- Joins a control wire to the thin lead of a contactor's coil.
- Datum: axis of the clamp screw, on the front face of the bobbin arm; mm.
- Screw M3.5 x 0.6, 1.2 N m, with a clamp washer 8.4 wide and 6.6 high. One or two wires of 1 to 4 mm².
- Bobbin arm: 1.5 thick, with a through-opening on the axis, 4.8 across flats. A ledge 3.7 below the axis can take torque.
- Slots in the bobbin lead downward: 3.0 wide at 4 below, 2.1 wide at 18 below.
- The coil lead is soldered 21 below the axis, in front of the arm. Nothing may reach back into the winding space.
- Control current under 0.5 A. Cabinet air, 40 °C.
- Needed: 600,000 a year.

At 1.2 N m the screw pulls about 1.2 / (0.2 x 0.0035) = 1,700 N. The strip is 1.5 mm thick and alone would hold two and a half threads. A collar drawn 1.4 mm to the rear brings the thread to 2.9 mm. The same collar, 5 mm across, presses into the 4.8 mm opening and fixes the terminal.

The pad is 8.4 mm wide, as the washer is, and 7.2 mm high. Its straight lower edge lies 0.1 mm from the ledge, which stops it from turning.

From the pad a tail 2 mm wide runs down through the slots; the current is small, so the slots set its width. Its end is bent forward as a solder tag, 5.5 mm from the arm's face, which keeps the joint out of the winding space.

Half-hard brass takes a formed thread and bends at the 1.2 mm inside radius. A progressive die suits 600,000 a year; tin plating helps the soldering.

CAD program (build123d, mm):

```python
"""Coil terminal."""

from build123d import *

CUT = Mode.SUBTRACT
UPPER_Z = 29.5
STRIP = 1.5
BEND_R = 1.2
THREAD = 3.5
NUT_H = 1.4
WASHER_W = 8.4
PAD, TAIL_W, TAG_Z, TAG_L = 3.6, 2, 8.5, 5.5


def placed(outline, su=1, sv=1, du=0):
    """An outline flipped by su and sv, and shifted by du."""
    return [(du + su * u, sv * v, *r) for u, v, *r in outline]


def mirrored(half):
    return half + placed(half, -1)[::-1]


def section(axis, at):
    return {"X": Plane.YZ.offset(at), "Y": Plane.XZ.offset(-at), "Z": Plane.XY.offset(at)}[axis]


def draw_out(sketch, axis, start, end, mode, taper):
    way = Vector(*[(axis == a) * (end - start) for a in "XYZ"]).normalized()
    with BuildPart(mode=Mode.PRIVATE) as feature:
        extrude(sketch.sketch, amount=abs(end - start), dir=way)
        if taper:
            draft([f for f in feature.faces() if abs(f.normal_at().dot(way)) < 0.5], Plane(section(axis, start).origin, z_dir=way), taper)
    add(feature.part, mode=mode)


def prism(axis, outline, start, end, mode=Mode.ADD, taper=0):
    """Sketches an outline at start and extrudes it along the axis to end, narrowing by taper."""
    with BuildSketch(section(axis, start)) as sketch:
        Polygon(*[p[:2] for p in outline], align=None)
        for u, v, r in (p for p in outline if p[2:] and p[2]):
            fillet(sketch.vertices().sort_by_distance((u, v))[0], r)
    draw_out(sketch, axis, start, end, mode, taper)


def rod(axis, centre, d, start, end, mode=Mode.ADD, taper=0):
    with BuildSketch(section(axis, start)) as sketch:
        with Locations(centre):
            Circle(d / 2)
    draw_out(sketch, axis, start, end, mode, taper)


def tapped_collar():
    rod("Z", (0, 0), THREAD + STRIP, 0, -NUT_H)
    rod("Z", (0, 0), THREAD, -NUT_H, STRIP, CUT)


def terminal_plan(end):
    """The coil terminal from the front, about its screw, with the solder tag's end at y = end."""
    return mirrored([(WASHER_W / 2, PAD), (WASHER_W / 2, -PAD), (TAIL_W / 2, -PAD, 0.5), (TAIL_W / 2, end)])


inner, outer = TAG_Z - UPPER_Z + STRIP / 2, TAG_Z - UPPER_Z - STRIP / 2
with BuildPart() as part:
    prism("X", [(PAD, STRIP), (PAD, 0), (outer, 0, BEND_R + STRIP), (outer, TAG_L), (inner, TAG_L), (inner, STRIP, BEND_R)], -2 * PAD, 2 * PAD)
    prism("Z", terminal_plan(outer), 0, TAG_L, Mode.INTERSECT)
    tapped_collar()

result = part.part
```
